- Collects the current of a satellite's solar panel, 0.5 A, from three contact feet along the upper edge of a solar cell.
- Datum: the middle of the line on the panel where the bar may begin, 0.2 mm above the ends of the feet.
- The feet are 7 mm wide, centred at 0 and ±20.7 mm. Each shares a solder land with this part.
- A light sensor stands between two feet, from 5.5 to 9.5 mm across and up to 1.55 mm above the datum line.
- Screw heads of 5.5 mm lie at ±27 mm across, 5.95 mm up.
- It may stand 1 mm off the panel.
- Sunlight and shadow heat and cool it on every orbit, in vacuum.
- Thirty a year.

One flat strip with three legs does the job. The legs are 7 mm wide, like the feet, and 2 mm long, so the strip passes 0.45 mm above the light sensor. It is 48.4 mm long and ends 0.65 mm clear of the nearest screw heads.

The strip is 2 × 0.3 mm. At 0.5 A that is 0.5 / 0.6 = 0.8 A/mm², which hardly warms copper.

Three slots, 0.6 mm wide and 1.3 mm deep, split each leg's tip into four fingers. They give the solder more edge to hold than a plain tip. The outline is laser-cut from copper sheet, since thirty pieces a year don't pay for a punch. Five microns of silver help the solder wet it.

CAD program (CadQuery, mm):

```python
"""Minus bar."""

import cadquery as cq

TAB_PITCH = 20.7
TAB_W = 7
TAB_U = (-TAB_PITCH, 0, TAB_PITCH)
FINGER_PITCH, FINGER_SLOT = 1.8, 0.6
MINUS_FINGER = 1.3
BUS_T, BUS_W = 0.3, 2
BUS_L = 2 * TAB_PITCH + TAB_W
MINUS_LEG = 2
leg = MINUS_LEG
finger = MINUS_FINGER

bar = (
    cq.Workplane("XY")
    .moveTo(0, leg)
    .rect(BUS_L, BUS_W, centered=(True, False))
    .extrude(BUS_T)
    .pushPoints([(u, 0) for u in TAB_U])
    .rect(TAB_W, leg, centered=(True, False))
    .extrude(BUS_T)
    .pushPoints([(u + k * FINGER_PITCH, 0) for u in TAB_U for k in (-1, 0, 1)])
    .slot2D(2 * finger, FINGER_SLOT, 90)
    .cutBlind(BUS_T)
)

result = bar
```
